An optical meter's ports take FC plugs through a threaded adaptor, which users take off by hand for other plug types. Design that adaptor. z runs outward from the port's mounting panel, in millimetres.

- Port: boss with an M11 x 0.5 outside thread from z 0 to 3.0, then a nose of 4.4 diameter up to z 7.5.
- The plug's ferrule stops at z 1.8, inside the nose.
- FC plug to IEC 61754-13: coupling nut M8 x 0.75, ferrule stop 7.4 below the mouth, key slot 2.2 wide, plug bore 6.2.
- A second port with the same adaptor stands 16 away, and fingers must get hold of either.
- Both ports stand in a well. Its front wall is 5 high and 11.1 from the ports' axes, its side walls are about 11 high and 7.9 from the nearer axis, and the open cover's hinge stands 7.8 behind the axes, about 5 high and 6.2 at its end lugs.
- A closed dust cover leaves about 9.5 above the panel.
- Frequent plugging, dusty hands, -10 to +50 °C.
- Two per meter: 60,000 a year.

The standard sets the mouth: 7.4 mm above a stop at z 1.8 puts it at 9.2 mm, just under the closed cover.

Two fine threads that see daily wear call for metal, and a round part in this number is cheapest turned from bar. It is brass, nickel plated, with the key slot milled.

The collar is 13 mm across, which leaves 3 mm to its neighbour. Its inside thread is 2 mm long, or 4 turns on the boss, and its floor lands on the boss's top at z 3.0. The collar's lower edge stays 0.2 mm off the panel, so the panel never stops it short of the boss.

The inside thread ends in a groove at the floor, 11.3 mm across and 0.8 mm wide. A threading tool can't finish a thread that runs right up to the floor: the last turn, about 0.5 mm, would stay shallow and jam on the boss before the floor seats, which would leave the mouth too high. The wall round the groove is 0.85 mm.

Fingers can't get round the collar: its top, at z 4.0, lies 1 mm below the edge of the front wall, with 4.6 mm to that wall, 1.4 mm to the side wall and 1.3 mm to the hinge. They turn the adaptor by its M8 end, which stands 4.1 mm clear of the front wall and 8 mm from its twin. The side wall is 3.9 mm from it and rises past the mouth, and the hinge's lugs leave 3 mm of it clear behind. Either can be held there from front and back only, and the fine thread gives dusty fingers less grip than a wider collar would.

Above the collar a 7 mm relief gives the M8 thread a clean end. The 6.2 mm plug bore is 3.7 mm deep, with the key slot down its full depth. Below it the bore narrows to 4.6 mm to pass the 4.4 mm nose.

The part in FreeCAD (millimetres):

```python
"""FC barrel. Its collar screws down on a receptacle's boss."""

import FreeCAD as App
import Part
from FreeCAD import Vector

FERRULE_STOP = 1.8
BOSS_THREAD = 11
BOSS_TOP = FERRULE_STOP + 1.2
LEAD_IN = 0.3
NOSE_PASS = 4.6
FC_D = 8
FC_BORE = 6.2
FC_DEEP = 3.7
FC_KEY = 2.2
BARREL_TOP = FERRULE_STOP + 7.4
COLLAR_D, COLLAR_FOOT, COLLAR_TOP, RELIEF_D, RELIEF = 13, 0.2, BOSS_TOP + 1, 7, 1.1
GROOVE_D, GROOVE = BOSS_THREAD + 0.3, 0.8  # runout of the inside thread, at the collar's floor


def turned(*profile):
    points = [Vector(d / 2, 0, z) for d, z in profile]
    face = Part.Face(Part.makePolygon(points + points[:1]))
    return face.revolve(Vector(0, 0, 0), Vector(0, 0, 1), 360)


c, floor, neck = LEAD_IN, BARREL_TOP - FC_DEEP, COLLAR_TOP + RELIEF
barrel = turned((BOSS_THREAD, COLLAR_FOOT), (COLLAR_D, COLLAR_FOOT), (COLLAR_D, COLLAR_TOP), (RELIEF_D, COLLAR_TOP), (RELIEF_D, neck), (FC_D, neck),
                (FC_D, BARREL_TOP - c), (FC_D - 2 * c, BARREL_TOP), (FC_BORE, BARREL_TOP), (FC_BORE, floor), (NOSE_PASS, floor), (NOSE_PASS, BOSS_TOP),
                (GROOVE_D, BOSS_TOP), (GROOVE_D, BOSS_TOP - GROOVE), (BOSS_THREAD, BOSS_TOP - GROOVE))
key_slot = Part.makeBox(FC_KEY, FC_D, FC_DEEP, Vector(-FC_KEY / 2, -FC_D, floor))

result = barrel.cut(key_slot).removeSplitter()
Part.show(result)
```
